An electric chain hoist has an oil-filled gear room between two die-cast housings. This gasket seals the joint where they are screwed together.

Positions are x, y in mm from the middle of the joint.
- Both faces are milled: outline 342 x 260 mm, corners R52, with a rim 5 mm wide.
- Eight M8 screws pass through 15 mm bosses, with holes up to 11 mm wide at the joint, at (-153, -43), (-153, 61), (153, -65), (153, 63), (50, -112), (-96, -112), (-96, 112), (80, 112).
- Two 8 mm dowels stand 10 mm out of one housing, in 15 mm bosses at (-153, 30) and (80, -112).
- A cable tunnel of 22 mm, in a 29 mm boss at (118, -103), must stay dry. Webs at least 3.5 mm wide join all bosses to the rim.
- Gear oil inside; hosing and oil mist outside.
- The gear shafts have 0.2 mm of end play between the housings, and any settling of the joint comes out of it.
- 3,000 a year.

The gasket has to keep oil in, water out and the cable tunnel dry, without using up the shafts' end play.

I take oil-proof gasket paper, 0.5 mm thick. If it settles by a fifth, that costs 0.1 mm, half of the 0.2 mm end play. A 1 mm sheet would lose all of it. Milled faces leave little unevenness to fill, so thin paper will do.

The shape follows the rim and bosses, so the paper is clamped wherever metal meets metal. The tunnel gets a closed ring 3.5 mm wide, which parts it from the oil. The narrowest clamped land is at the screws, where the metal's holes are up to 11 mm wide: (15 - 11) / 2 = 2 mm.

The dowel holes are 8.2 mm wide. With 0.1 mm of play a side, the dowels hold the gasket in place while the second housing goes on. Paper can grow or shrink by some 0.3 % with the damp: that is 0.8 mm over the 273 mm between the dowels. Two round holes would take up only 0.2 mm, and the gasket could buckle or tear as it goes on. So the dowel hole at (80, -112) is a slot 10 mm long that points at the other dowel, which gives 1 mm either way. The farthest screw, at (153, -65), is 320 mm from the round hole, and there the paper can move by 0.96 mm. The screw holes are therefore 10 mm, with 1 mm of play a side. Paper that has moved so far still leaves 1 mm of the 2 mm land there, right beside the screw, where it is clamped hardest. The holes are not symmetrical, so it fits only one way.

A steel-rule die cuts outline and holes in one stroke.

CAD program (build123d, mm):

```python
"""Gear gasket. The middle of the joint lies at x = 50, y = 15."""

import math
from build123d import *

BODY_W, BODY_H, BODY_R, BODY_X, BODY_Y = 342, 260, 52, 50, 15
BODY_TOP, BODY_BOTTOM, BODY_LEFT, BODY_RIGHT = BODY_Y + BODY_H / 2, BODY_Y - BODY_H / 2, BODY_X - BODY_W / 2, BODY_X + BODY_W / 2
WALL = 5
DRY_WALL = 3.5
DRAFT = 0.5
GASKET = 0.5
CORNER_R = 3.5
RIB_W = 3.5
SCREW_BOSS = 15
SCREW_HOLE = 10  # leaves room for paper that the damp has moved
PIVOT_PLAY = 0.2
PAPER_SLOT = 1.8  # the second dowel's hole is so much longer than wide, for the same reason
FRAME_FRONT = 110
TUNNEL_AT, TUNNEL_D = (168, -88), 22  # leads the motor and limit wires past the gear room


def along_walls(inset, left=(), right=(), bottom=(), top=()):
    return [*((BODY_LEFT + inset, y) for y in left), *((BODY_RIGHT - inset, y) for y in right),
            *((x, BODY_BOTTOM + inset) for x in bottom), *((x, BODY_TOP - inset) for x in top)]


GEAR_SCREWS = along_walls(18, left=(-28, 76), right=(-50, 78), bottom=(100, -46), top=(-46, 130))
COVER_DOWELS = along_walls(18, left=[45], bottom=[130])
DOWEL_D = 8


def slope(angle):
    return math.tan(math.radians(angle))


def rod(d, z0, z1, at=((0, 0),), mode=Mode.ADD):
    with Locations(*[(x, y, (z0 + z1) / 2) for x, y in at]):
        Cylinder(d / 2, abs(z1 - z0), mode=mode)


def bore(d, z0, z1, at=((0, 0),)):
    rod(d, z0, z1, at, Mode.SUBTRACT)


def across(size, middle=0):
    return (middle - size / 2, middle + size / 2)


def rounded(xs, ys, r, z=0, plane=Plane.XY):
    with BuildSketch(plane.offset(z)) as sketch:
        with Locations((sum(xs) / 2, sum(ys) / 2)):
            RectangleRounded(abs(xs[1] - xs[0]), abs(ys[1] - ys[0]), r)
    return sketch.sketch


def slot(a, b, width, z=0, plane=Plane.XY):
    with BuildSketch(plane.offset(z)) as sketch:
        with Locations(((a[0] + b[0]) / 2, (a[1] + b[1]) / 2)):
            SlotCenterToCenter(math.dist(a, b), width, rotation=math.degrees(math.atan2(b[1] - a[1], b[0] - a[0])))
    return sketch.sketch


def body_section(inset, z):
    return rounded(across(BODY_W - 2 * inset, BODY_X), across(BODY_H - 2 * inset, BODY_Y), BODY_R - inset, z)


def skin(z):
    """How far the draft takes the outside in from the gear room's joint."""
    return abs(z - FRAME_FRONT) * slope(DRAFT)


def room_section(inset, z, bosses):
    """The inside of the wall, with bosses (diameter, places) tied to it."""
    with BuildSketch(Plane.XY.offset(z)) as sketch:
        add(body_section(inset, 0))
        for d, places in bosses:
            with Locations(*places):
                Circle(d / 2, mode=Mode.SUBTRACT)
            add([slot(at, to_wall(at), RIB_W) for at in places], mode=Mode.SUBTRACT)
        for amount in (-CORNER_R, CORNER_R):
            offset(amount=amount)
    return sketch.sketch


def to_wall(at, by=40):
    """A point that much nearer to the body's nearest wall, or beyond it."""
    x, y = (math.copysign(max(abs(v) - (size / 2 - BODY_R), 0), v) for v, size in ((at[0] - BODY_X, BODY_W), (at[1] - BODY_Y, BODY_H)))
    return (at[0] + by * x / math.hypot(x, y), at[1] + by * y / math.hypot(x, y))


GEAR_BOSSES = ((SCREW_BOSS, GEAR_SCREWS), (SCREW_BOSS, COVER_DOWELS), (TUNNEL_D + 2 * DRY_WALL, [TUNNEL_AT]))
z = FRAME_FRONT
land = WALL
thick = GASKET
bosses = GEAR_BOSSES
holes = ((GEAR_SCREWS, SCREW_HOLE), (COVER_DOWELS[:1], DOWEL_D + PIVOT_PLAY), ([TUNNEL_AT], TUNNEL_D))
first, second = map(Vector, COVER_DOWELS)
half = (second - first).normalized() * PAPER_SLOT / 2  # the slot points at the first dowel

with BuildPart() as sheet:
    extrude(body_section(skin(z), 0), thick)
    extrude(room_section(skin(z) + land, 0, bosses), thick, mode=Mode.SUBTRACT)
    for places, d in holes:
        bore(d, 0, thick, places)
    extrude(slot(tuple(second - half), tuple(second + half), DOWEL_D + PIVOT_PLAY), thick, mode=Mode.SUBTRACT)

result = sheet.part
```
